Design the piece that joins a gearmotor to the track sprocket of a teaching robot. Distances run outward along the shaft from the side wall's outer face.

- Shaft: 4 mm diameter, 3.5 mm over its flat, ending at 9.5 mm. The flat starts at 0.5 mm.
- Two screw heads on the wall, 5.6 mm across and 2.4 mm high, centred 8.5 mm from the axis. The piece turns between them.
- Sprocket disc: 2 mm thick, inboard face at 17.2 mm, with a hexagonal opening 7.25 mm across flats.
- Three screw heads on that face, 5.6 mm across, at 10 mm radius.
- Stall torque: 0.5 N m, in both directions.
- The piece must set the sprocket's distance from the wall without measuring.
- The sprocket must come off from outside with a screwdriver.

Yearly need: 4,000.

Brass C360 turns and taps cleanly. Most of the shape lies round one axis, so it comes from bar in two chuckings, followed by a milled hexagon and a cross hole.

The blind bore is 8.5 mm deep. Pushed home, the shaft stops on its floor and leaves 1 mm between coupling and wall, so nobody has to measure. An M4 set screw bears on the shaft's flat.

The body is 12 mm across, which would strike the wall's screw heads: they come within 5.7 mm of the axis. A 9.5 mm neck clears them by 0.95 mm.

At the far end, a hexagon 7 mm across flats carries torque into the disc. It is 1.8 mm long, 0.2 mm less than the disc's thickness, so a screw and washer clamp the disc and not the hexagon. The M4 thread for that screw is 6.3 mm deep, and 2.1 mm of brass separates its drilling from the shaft bore.

CAD program (CadQuery, mm):

```python
"""Coupling. z = 0 is its end toward the wall, 1 mm out from the wall's outer face, and z points outward. The 4 mm motor shaft stops on the floor of its bore, which sets the wheel's place; M4 for the wheel's screw, and for a set screw on the shaft's flat."""

import cadquery as cq

PITCH = {2: 0.4, 2.5: 0.45, 3: 0.5, 4: 0.7}
TEETH = 14
TRACK_Y = 92.2
DISC_T = 2
DISC_GAP = 16
DISC_IN = TRACK_Y - DISC_GAP / 2 - DISC_T
SPROCKET_CLOCK = 180 / TEETH
DRIVE_AF = 7
COUPLING_D, COUPLING_L, SPIGOT_L, NECK_D, NECK_L, LOCK_AT = 12, 18, 1.8, 9.5, 3, 5.2
COUPLING_THREAD = 6.3
COUPLING_DRILLED = 7.4
COUPLING_CHAMFER = 0.3
BOSS_L = 2.5
SHAFT_D = 4
SHAFT_L = 11
SHEET_T = 2
WALL_Y = 65
WALL_IN = WALL_Y - SHEET_T
COUPLING_FOOT = DISC_IN + SPIGOT_L - COUPLING_L
BORE_L = WALL_IN - SHEET_T + BOSS_L + SHAFT_L - COUPLING_FOOT

shoulder = COUPLING_L - SPIGOT_L
coupling = (
    cq.Workplane("XZ")
    .polyline([(0, BORE_L), (SHAFT_D / 2, BORE_L), (SHAFT_D / 2, 0), (NECK_D / 2, 0), (NECK_D / 2, NECK_L - (COUPLING_D - NECK_D) / 2), (COUPLING_D / 2, NECK_L),
               (COUPLING_D / 2, shoulder), (0, shoulder)])
    .close()
    .revolve(360, (0, 0, 0), (0, 1, 0))
    .faces("<Z").edges().chamfer(COUPLING_CHAMFER)
)
spigot = (
    cq.Workplane("XY", origin=(0, 0, shoulder))
    .transformed(rotate=(0, 0, SPROCKET_CLOCK))
    .polygon(6, DRIVE_AF, circumscribed=True)
    .extrude(SPIGOT_L)
)
coupling = (
    coupling.union(spigot)
    .faces(">Z").workplane(origin=(0, 0, COUPLING_L)).hole(4, COUPLING_THREAD)
    .faces(">Z").workplane(origin=(0, 0, COUPLING_L)).hole(4 - PITCH[4], COUPLING_DRILLED)
)
set_screw = (
    cq.Workplane(cq.Plane(origin=(0, 0, LOCK_AT), xDir=(0, 0, -1), normal=(1, 0, 0)))
    .circle(4 / 2)
    .extrude(COUPLING_D)
)

result = coupling.cut(set_screw)
```
